A depth camera looks forward through the robot's front panel and needs a window that hides it but passes near infrared. The panel is a drum wall of 225 mm outer radius, 3 mm thick, and the window should lie flush with it.

The camera's front is 212 mm from the drum's axis and 236 mm above the floor. Its four 8 mm lenses spread from 20 mm left to 20 mm right of centre, and it sees 79 degrees across by 63 degrees up and down. Inside the panel, ribs run round at heights 161 and 255 mm, which the window must avoid. The panel will get a rebate to your outline, with a 2.5 mm ledge for glue. Expect wiping with a damp cloth. We build 1,000 a year.

Flush with a drum means a curved pane. I laser-cut it from dark, infrared-clear acrylic sheet and bend it warm to the 225 mm radius. A moulded window would need its own polished tool for only 1,000 pieces.

At 1.5 mm it takes half of the panel's wall and leaves the other half for the glue ledge.

The view decides the height. The pane's outer face is 13 mm ahead of the lenses, so the picture needs 4 + 13 × tan 31.5° = 12 mm above their centre. The top edge at 251 mm, less the ledge, gives 12.5 mm and still stays below the upper rib. Across, the view needs about 35 mm each side and has some 44 mm at lens height.

The pane is 103 mm wide and 43 mm high, with 7 mm rounding at the upper corners and sides that draw in to a curved chin.

CAD program (CadQuery, mm):

```python
"""Camera window."""

import math
import cadquery as cq


def polar(r, angle):
    return r * math.cos(math.radians(angle)), r * math.sin(math.radians(angle))


R = 225
BAND_Z = 115
DRUM_Z = 262
PANE_T = 1.5
CAMERA_W, CAMERA_TOP, CAMERA_LOW = 103, 251, 208  # camera window


def drum_wall(inner, outer, low, high):
    return cq.Workplane("XY", origin=(0, 0, low)).circle(outer).circle(inner).extrude(high - low)


def camera_outline(out, half=CAMERA_W / 2):
    """Window outline on an upright plane at the front, out from the drum's axis."""

    def chin(angle):
        x, z = polar(43, angle)
        return x, CAMERA_LOW + 43 + z

    def ear(angle):
        x, z = polar(7, angle)
        return half - 7 + x, CAMERA_TOP - 7 + z

    return (
        cq.Workplane("XZ", origin=(0, -out, 0))
        .moveTo(0, CAMERA_LOW)
        .threePointArc(chin(-75), chin(-60))
        .tangentArcPoint(ear(-35), relative=False)
        .threePointArc(ear(27.5), (half - 7, CAMERA_TOP))
        .lineTo(0, CAMERA_TOP)
        .mirrorY()
    )


pane = camera_outline(R - 15).extrude(20).intersect(drum_wall(R - PANE_T, R, BAND_Z, DRUM_Z), clean=True)

result = pane
```
